A machine's sheet-steel lid turns on two friction hinges that hold it in any position. This part ties one hinge's shaft to the lid.

- Shaft: steel, 8 mm in diameter with a knurled end, pressed in 12 mm deep. It lies level, square to the lid's side.
- Lid: 1.5 mm sheet with a side flange 15 mm deep, bent to an inside radius of 1.5 mm. The shaft's axis is 23 mm below the lid's outer face, so 8 mm below the flange's edge.
- The part is joined to the flange's inner side.
- Torque: 7.5 N m about the shaft, in the closing direction only, each time the lid is shut.
- Painted with the lid. 80 a year.

The shaft lies lower than the flange reaches, so the lug hangs down from it. I mill it from S235, which welds well to the sheet, and ream the hole to 7.98 mm for the press fit.

It is 12 mm thick, the length that the shaft is pressed in, and 14 mm wide, with a round end about the hole that leaves 3 mm of steel. On the knurl 7.5 N m is 1.9 kN spread over 300 mm², about 6 MPa.

Upward it ends 20 mm above the axis. That is 3 mm below the lid's outer face, exactly where the bend's inside radius ends, so the lug lies flat on the flange over 12 mm. Welds along both upright edges, 14 mm apart, carry 540 N each: 30 MPa with a 1.5 mm throat.

The model, in build123d:

```python
"""Pivot lug."""

from build123d import *

def span(size, middle=0):
    return middle - size / 2, middle + size / 2


SHEET = 1.5
LID_PIVOT_N = -23
LUG_W = 12
PIVOT_PIN = 8
PIN_GRIP = 0.02
ADD, CUT, MIDDLE = Mode.ADD, Mode.SUBTRACT, [(0, 0)]
ACROSS = {"X": Plane.YZ, "Y": Plane.XZ, "Z": Plane.XY}
ALONG = {"X": Vector(1, 0, 0), "Y": Vector(0, 1, 0), "Z": Vector(0, 0, 1)}


def prism(sketch, a, b, axis="Z", mode=ADD):
    extrude(Pos(ALONG[axis] * min(a, b)) * (ACROSS[axis] * sketch), abs(b - a), dir=ALONG[axis], mode=mode)


def pad(size, a, b, at=MIDDLE, axis="Z", r=0, mode=ADD):
    """Rectangles of one size, with corner radius r."""
    with BuildSketch() as sketch:
        with Locations(*at):
            RectangleRounded(*size, r) if r else Rectangle(*size)
    prism(sketch.sketch, a, b, axis, mode)


def block(xs, ys, zs, mode=ADD, r=0, axis="Z"):
    """A block between limits; r rounds its edges along the axis."""
    us, vs, ws = {"X": (ys, zs, xs), "Y": (xs, zs, ys), "Z": (xs, ys, zs)}[axis]
    pad((abs(us[1] - us[0]), abs(vs[1] - vs[0])), *ws, [(sum(us) / 2, sum(vs) / 2)], axis, r, mode)


def rod(d, a, b, at=MIDDLE, axis="Z", mode=ADD):
    with BuildSketch() as sketch:
        with Locations(*at):
            Circle(d / 2)
    prism(sketch.sketch, a, b, axis, mode)


def hole(d, a, b, at=MIDDLE, axis="Z"):
    rod(d, a, b, at, axis, CUT)


bore = PIVOT_PIN - PIN_GRIP

with BuildPart() as part:
    block(span(LUG_W), span(14), (0, -LID_PIVOT_N - 2 * SHEET))
    rod(14, *span(LUG_W), axis="X")
    hole(bore, *span(LUG_W), axis="X")

result = part.part
```
